This hand lever locks an unfolded arm of a spraying drone by pulling on a hook, and swings on a 5 mm pin between a link's cheeks, about 21 mm apart. With the arm locked, and measured from that pin's axis, the link's fixed pivot lies 55 mm inboard and 1.4 mm away from the arm, the hook's upright face 22 mm inboard at the same level as that pivot, and a land, 9 mm wide on the front arms and 5 mm on the rear, 16 mm outboard and 12 mm toward the arm; in it, 0.2 to 0.3 mm below its face, sits an inductive switch that must see the lever and has a range of 1.5 mm on steel; a sprung barb closes over the lever's end between 50 and 52.6 mm outboard, its underside 1.3 mm away from the arm. The hook presses with 800 N, bare or gloved hands work the lever outdoors, and 160,000 are made a year.

Pressed between hook and pin, the lever must stay shut by itself. Its nose has a radius of 4 mm about a point 18 mm from the pin, so it meets the hook at 22 mm and turns against it while closing. Shut, the pin lies 1.4 mm past the line from the hook to the link's fixed pivot. The link can swing, so the lever turns about its nose, whose centre lies 37 mm from that pivot. There the link's pull passes 1.4 × 37 / 55 = 0.94 mm to the side, and the 800 N turns the lever further shut with 0.75 N m, until its foot rests on the land. The foot is also the metal that the switch sees. On aluminium the switch's range falls to about 0.4 × 1.5 = 0.6 mm, and the foot stops about 0.4 mm from its face, so it is seen with little to spare.

The handle reaches 52 mm to its tip, under the barb and 70 mm from the nose's centre, where 0.75 / 0.070 = 11 N plus friction opens it.

I die-cast it flat in A380, parted at mid-width, so that nose, foot and curved handle come from one tool. The eye is cored and then drilled to 5.1 mm to turn on the pin. Its boss is 12 mm across and 20 mm wide, which fits the cheeks and keeps the pin's pressure at 800 / (5 × 20) = 8 MPa.

The model, in CadQuery:

```python
"""Latch lever.

The pin's axis is z, with the origin at mid-width; x runs to the handle's tip, y to the foot's side.
Shut, the lever is turned 4.5 degrees from this position, its foot toward the arm.
"""

import cadquery as cq

DRAFT = 1.5
STOP_R = 4
LATCH_PIN_D = 5
LEVER_NOSE = 18
LATCH_PIN_RUN = LATCH_PIN_D + 0.1


def outline(*corners):
    """A sketch through corners (x, y) or (x, y, radius)."""
    points = [c[:2] for c in corners]
    sketch = cq.Sketch().polygon(points + points[:1])
    for x, y, radius in (c for c in corners if len(c) == 3):
        sketch = sketch.reset().vertices(cq.selectors.NearestToPointSelector((x, y, 0))).fillet(radius)
    return sketch.reset()


nose = (
    cq.Sketch()
    .push([(-(LEVER_NOSE + STOP_R) / 2, 0)])
    .rect(LEVER_NOSE + STOP_R, 2 * STOP_R)
    .reset()
    .vertices()
    .fillet(STOP_R - 0.01)
    .reset()
)
handle = outline(
    (0, -4), (34, -1, 20), (52, -5, 0.5), (52, -0.5, 2), (34, 3.6, 20),
    (21, 3, 2), (19.5, 10.6, 1.5), (14.5, 10.6, 1.5), (13, 3.5, 2), (0, 4),
)

result = (
    cq.Workplane("XY")
    .circle(12 / 2)
    .extrude(10, taper=DRAFT)
    .union(cq.Workplane("XY").placeSketch(nose).extrude(9.5, taper=DRAFT))
    .union(cq.Workplane("XY").placeSketch(handle).extrude(8, taper=DRAFT))
    .mirror("XY", union=True)
    .cut(cq.Workplane("XY").circle(LATCH_PIN_RUN / 2).extrude(11, both=True))
)
```
